In a turbomolecular pump (400 a year, 33,000 rpm clockwise from above), this body holds the motor stator and upper bearing sleeve. It is also the still half of a drag stage that lifts gas inside the rotor's drum, then returns it to a channel round the body's foot.

Heights are from the base's floor, with its 64 mm bore and six M5 threads on a 74 mm circle, one at 90°: steel stator core, 50 mm across, 6 to 36; 45 mm windings, -2 to 44; 28 mm magnet, lowered in from above; 43 mm bearing seat, 84 to 99, loaded down with 90 N; drum bore 93 mm, 22 to 91, then 56 mm; surrounding sleeve bore 104 mm, 13 to 22, to be sealed. A sensor board meets the underside at -6, on three M2.5 screws (one at 180°) and two 2 mm dowels (90°, 270°), all on a 56 mm circle; windings reach 70 °C.

One piece keeps motor, bearing and drag surface on one axis, so I turn it from 6061-T6 bar.

The outside is 92.4 mm, 0.3 mm from the drum. Its 24 left-hand grooves, 3 mm wide and 1.5 mm deep, lift gas under a clockwise rotor. They are chased outward from a 5 mm run-in of 88.9 mm, below their floor.

Six 12 mm holes bring the gas down. They stand over the six M5 screws, so they also let the key in, and they open beside a 60 mm neck under the deck. The deck is 103.8 mm across. Its groove, 101 mm at the root, squeezes a 2 mm O-ring by 25% in the 104 mm bore.

The motor's bore is 49.92 mm, 0.08 mm tight. Aluminium outgrows steel by about 0.03 mm at 70 °C, so 0.05 mm remains. A 32 mm bore above it passes the magnet with 2 mm to spare all round.

CAD program (CadQuery, mm):

```python
"""Post. Carries the motor stator and the upper bearing, and is the stator of the inner drag stage.

z = 0 is its underside, 6 mm below the base's floor.
"""

import cadquery as cq

FIT = 0.03
SLIP = 0.1
EDGE = 0.5
LEAD_IN = 3
PITCH = {2.5: 0.45, 3: 0.5, 4: 0.7, 5: 0.8, 10: 1}
CLEAR = {2.5: 2.7, 3: 3.4, 4: 4.5, 5: 5.5}
CUP_Z = 53
TAP_DEPTH = {2.5: 6, 3: 6, 4: 8.5, 5: 10}
FOOT_H = 15
GAP = 1
INNER_L = 63
RUN_IN = 5
INNER_GAP = 0.3
STARTS, LEAD, GROOVE_W, GROOVE_H = 24, 96, 3, 1.5  # of one depth where they might begin deeper
BELL_D = 93
INNER_D = BELL_D - 2 * INNER_GAP
GROOVE_PITCH, RUN_IN_D = LEAD / STARTS, INNER_D - 2 * GROOVE_H - EDGE
DECK_D = 104
DECK_T = 6
DECK_W = 2.7
DECK_ROOT = 101
TOP_WIDE = 10
SEAT_D = 43
SLEEVE_LIP = 5
MOTOR_D = 50
STACK_L = 30
STACK_Z = 12
MOTOR_TIGHT = 0.08  # shrunk into the post; 0.05 is left at 70 C
SHAFT_Z = 13
TOP_Z = 144
POST_D, POST_SUNK, POST_FLANGE_D, POST_FLANGE_T, POST_PCD, POST_N = 64, 6, 88, 6, 74, 6
POST_NECK_D, POST_NECK_H, RETURN_D = 60, 7, 12
POST_TOP_D, POST_BORE, COIL_ROOM_D, COIL_ROOM_Z = 52, 32, 47, 54
BOARD_PCD = 56
BOARD_N = 3
PEG_D = 2
PEG_SUNK = 4.5
PEG_AT = 90
COLLAR_Z = TOP_Z + TOP_WIDE
POST_Z = FOOT_H + CUP_Z - POST_SUNK
POST_H = SHAFT_Z + COLLAR_Z - POST_Z
DECK_Z = POST_SUNK + POST_FLANGE_T + POST_NECK_H
INNER_Z = DECK_Z + DECK_T + RUN_IN


def turned(*corners):
    """A body of revolution about z, through corners (diameter, height)."""
    return (
        cq.Workplane("XZ")
        .polyline([(d / 2, z) for d, z in corners])
        .close()
        .revolve(360, (0, 0, 0), (0, 1, 0))
    )


def ring(outside, bore, high, z=0):
    return turned((bore, z), (outside, z), (outside, z + high), (bore, z + high))


def rims(body, *corners):
    """The round edges at corners (diameter, height)."""
    return body.edges("%CIRCLE").filter(
        lambda e: any(abs(2 * e.radius() - d) < 0.01 and abs(e.Center().z - z) < 0.01 for d, z in corners)
    )


def tapped(places, size, depth=None):
    """Cutters for blind threads up from the places, drilled two pitches deeper."""
    depth = depth or TAP_DEPTH[size]
    thread = places.circle(size / 2).extrude(depth)
    drill = places.circle((size - PITCH[size]) / 2).extrude(depth + 2 * PITCH[size])
    return thread.union(drill)


def drag_groove(diameter, length, z=0, lefthand=False):
    """One helical groove, which runs out at both ends."""
    path = cq.Wire.makeHelix(
        LEAD, length + 2 * GROOVE_PITCH, diameter / 2, cq.Vector(0, 0, z - GROOVE_PITCH), lefthand=lefthand
    )
    return (
        cq.Workplane("XZ")
        .moveTo(diameter / 2, z - GROOVE_PITCH + GROOVE_W / 2)
        .rect(2 * GROOVE_H, GROOVE_W)
        .sweep(path, isFrenet=True)
    )


def post_blank():
    body, bore, mouth, deck = POST_D - 2 * FIT, MOTOR_D - MOTOR_TIGHT, MOTOR_D + EDGE, DECK_D - 2 * SLIP
    flange_top, seat, stack_top, top = POST_SUNK + POST_FLANGE_T, POST_H - TOP_WIDE - SLEEVE_LIP, STACK_Z + STACK_L, INNER_Z + INNER_L
    blank = turned((mouth, 0), (body, 0), (body, POST_SUNK), (POST_FLANGE_D, POST_SUNK), (POST_FLANGE_D, flange_top),
                   (POST_NECK_D, flange_top), (POST_NECK_D, DECK_Z), (deck, DECK_Z), (deck, DECK_Z + DECK_T), (RUN_IN_D, DECK_Z + DECK_T),
                   (RUN_IN_D, INNER_Z), (INNER_D, INNER_Z), (INNER_D, top), (POST_TOP_D, top), (POST_TOP_D, POST_H),
                   (SEAT_D, POST_H), (SEAT_D, seat), (POST_BORE, seat), (POST_BORE, COIL_ROOM_Z), (COIL_ROOM_D, COIL_ROOM_Z),
                   (COIL_ROOM_D, stack_top), (bore, stack_top), (bore, STACK_Z), (mouth, STACK_Z - LEAD_IN))
    blank = rims(blank, (body, 0), (deck, DECK_Z + DECK_T), (SEAT_D, POST_H), (POST_TOP_D, POST_H)).chamfer(EDGE)
    return blank.cut(ring(DECK_D, DECK_ROOT, DECK_W, DECK_Z + (DECK_T - DECK_W) / 2))


groove = drag_groove(INNER_D, INNER_L, INNER_Z, lefthand=True).val()
grooves = cq.Compound.makeCompound(
    [groove.moved(cq.Location((0, 0, 0), (0, 0, 1), i * 360 / STARTS)) for i in range(STARTS)]
)
board_screws = cq.Workplane("XY").polarArray(BOARD_PCD / 2, 180, 360, BOARD_N)
pegs = cq.Workplane("XY").polarArray(BOARD_PCD / 2, PEG_AT, 360, 2).circle(PEG_D / 2).extrude(PEG_SUNK + 1)

post = (
    post_blank()
    .faces(">Z")
    .workplane()
    .polarArray(POST_PCD / 2, 90, 360, POST_N)  # the gas returns to the ring channel past the screws
    .cboreHole(CLEAR[5], RETURN_D, POST_H - DECK_Z + GAP, POST_H - POST_SUNK)
    .cut(tapped(board_screws, 2.5))
    .cut(pegs)
    .cut(grooves)
)

result = post
```
